This member is the backbone of a band saw's moving frame and joins the plates that carry the two band wheels.

Datum: x along the band; s up from the line through both wheel axes; w forward from the band's middle.

- Joins two flat steel plates whose front faces lie at w = -35. They span x = -767 to -323 and x = 300 to 800, and reach up to s = 350.
- The wheel flanges reach s = 205. The covers leave room up to s = 383 and w = 50, but their four hinge lugs, 8 mm wide at x = -695, -415, 445 and 725, come down to s = 376.
- Two cover switches screw to the front with M4 at x = -480, -460, 490 and 510, s = 356.5.
- Leads pass from front to back in 16 mm bushes at x = -410 and 440, s = 262.
- The band pulls the wheels together with 11 kN at s = 0. Assume that this member takes it alone.
- Coolant mist. 300 a year.

An 11 kN pull acting well below the tube bends it, so depth in the s direction counts most. A stock box section gives that with two saw cuts and no long weld seams.

I use 140 x 80 x 6 mm in S235, which welds readily to the plates. It stands from s = 234 to 374, clear of the flanges, 9 mm under the covers and 2 mm under their hinge lugs, and from w = -35 to 45, 5 mm inside the limit. It is 1,517 mm long, from x = -742 to 775, so it overlaps both plates.

At the bush holes the pull acts 308 mm from the section's centroid: 11 kN x 0.308 m = 3.4 kN m. The section modulus there is about 76,000 mm³, giving 45 N/mm², or 50 with direct compression. That is a fifth of the steel's yield.

The bush holes go through both walls at s = 262. The switch threads are cut in the 6 mm front wall, one and a half times the M4 diameter.

The part in CadQuery (millimetres):

```python
"""Frame tube."""

import cadquery as cq

PLATE_W1 = -35
RIGHT_END = 800
LEFT_END = -767
TUBE_S0, TUBE_S1, TUBE_H, TUBE_WALL, TUBE_INSET = 234, 374, 80, 6, 25
INTERLOCK_XS, INTERLOCK_S = (-470, 500), 356.5
SWITCH_HOLES = [(-10, 0), (10, 0)]
BUSH_D, BUSHES = 16, {"left": (-410, 262), "right": (440, 262)}  # leads pass through the frame's tube

span = LEFT_END + TUBE_INSET, RIGHT_END - TUBE_INSET
length = span[1] - span[0]
width = TUBE_S1 - TUBE_S0
front = PLATE_W1 + TUBE_H

bore = (
    cq.Workplane("XY", origin=(span[0], TUBE_S0 + TUBE_WALL, PLATE_W1 + TUBE_WALL))
    .box(length, width - 2 * TUBE_WALL, TUBE_H - 2 * TUBE_WALL, centered=False)
    .edges("|X")
    .fillet(TUBE_WALL)
)
interlock_holes = (
    cq.Workplane("XY", origin=(0, 0, front - TUBE_WALL))
    .pushPoints([(x + u, INTERLOCK_S) for x in INTERLOCK_XS for u, _ in SWITCH_HOLES])
    .circle(4 / 2)
    .extrude(TUBE_WALL)
)
bush_holes = (
    cq.Workplane("XY", origin=(0, 0, PLATE_W1))
    .pushPoints([*BUSHES.values()])
    .circle(BUSH_D / 2)
    .extrude(TUBE_H)
)

tube = (
    cq.Workplane("XY", origin=(span[0], TUBE_S0, PLATE_W1))
    .box(length, width, TUBE_H, centered=False)
    .edges("|X")
    .fillet(2 * TUBE_WALL)
    .cut(bore)
    .cut(interlock_holes)
    .cut(bush_holes)
)

result = tube
```
